A small tracked mower pushes snow and loose soil with this mouldboard, 300 a year. It must cover tracks that are 920 mm wide overall. Two arms are welded to its back, 301 mm either side of the middle, and meet it between about 75 and 190 mm above the ground when the wear strip's edge is raised 11 mm clear of it. An actuator's lugs and a few ribs are welded there too. A straight wear strip, 50 mm deep, is welded across its foot and meets the ground. The push is 1,700 N at the strip's edge and may fall on a short length when it strikes a kerb. Stones, salt and wet are normal.

A curved plate rolls the snow forward and stiffens itself. Over a 47.5 degree arc of 335 mm radius the curve is 28 mm deep, so the 920 mm width resists bending far better than a flat sheet.

Below the arms the plate and strip reach down by about 64 mm. If a kerb puts the whole 1,700 N on 200 mm of width, the plate bends with about 109 N m. At 5 mm thick that gives 109,000/833 = 131 MPa, so S355 leaves margin for blows.

The wear strip is straight, so the last 22 mm of the foot is left flat for it to lie on. The upper corners are rounded to about 80 mm, so they don't catch. The blank is laser cut and rolled to one radius, with no press tool, and its edges are broken by hand.

The part in build123d (millimetres):

```python
"""Dozer blade. Rolled, with a short flat at the foot for the wear edge.
Drawn in its place on the mower: X forward from the middle rollers, Y left, Z up from the ground, with the wear strip's edge 11 above it."""

from math import cos, degrees, radians, sin
from build123d import *

SIDES = (-1, 1)  # right, left
EDGE_BREAK = 0.3  # chamfer along the plate's cut edges
DOZER_W, DOZER_CENTRE, DOZER_R, DOZER_ARC, DOZER_FLAT, DOZER_CORNER = 920, (934, 198), 335, (22.5, -25), 22, 80
DOZER_T = 5
DOZER_BACK = DOZER_R + DOZER_T


def polar(radius, angle, centre=(0, 0)):
    return centre[0] + radius * cos(radians(angle)), centre[1] + radius * sin(radians(angle))


def cut_edges(sheet, t):
    """The square edges along the cuts of a sheet t thick, on both of its faces."""
    normals = {}
    for face in sheet.faces():
        for edge in face.edges():
            normals.setdefault(edge, []).append(face.normal_at(edge @ 0.5))
    return [edge for edge, meeting in normals.items() if meeting[0].dot(meeting[-1]) < 0.5 and abs(edge.length - t) > 0.1]


def pair(pitch, centre=(0, 0)):
    """Two points, pitch apart in the first coordinate."""
    return [(centre[0] + side * pitch / 2, centre[1]) for side in SIDES]


def on_dozer(radius, angle):
    """A point of the dozer's side view, by its angle above the level behind the centre of the blade's curve."""
    return polar(radius, 180 - angle, DOZER_CENTRE)


dressed = True

top, foot = DOZER_ARC
down = 270 - foot
with BuildPart() as part:
    with BuildSketch(Plane.XZ):
        with BuildLine():
            for r in (DOZER_R, DOZER_BACK):
                ThreePointArc(on_dozer(r, top), on_dozer(r, 0), on_dozer(r, foot))
            Line(on_dozer(DOZER_R, top), on_dozer(DOZER_BACK, top))
            Polyline(on_dozer(DOZER_R, foot), *[polar(DOZER_FLAT, down, on_dozer(r, foot)) for r in (DOZER_R, DOZER_BACK)], on_dozer(DOZER_BACK, foot))
        make_face()
    extrude(amount=DOZER_W / 2, both=True)
    below = 15  # the rounded corners are cut square to the plate this far under its top
    middle = top - degrees(below / DOZER_R)
    x, z = on_dozer(DOZER_R, middle)
    with BuildSketch(Plane((x, 0, z), x_dir=(0, 1, 0), z_dir=(cos(radians(middle)), 0, -sin(radians(middle))))):
        with Locations(*pair(DOZER_W - DOZER_CORNER + 2, (0, below + 1 - DOZER_CORNER / 2))):
            Rectangle(DOZER_CORNER + 2, DOZER_CORNER + 2)
        with Locations(*pair(DOZER_W - 2 * DOZER_CORNER, (0, below - DOZER_CORNER))):
            Circle(DOZER_CORNER + 1, mode=Mode.SUBTRACT)
    extrude(amount=15, both=True, mode=Mode.SUBTRACT)
    if dressed:
        chamfer(cut_edges(part.part, DOZER_T), EDGE_BREAK)

result = part.part
```
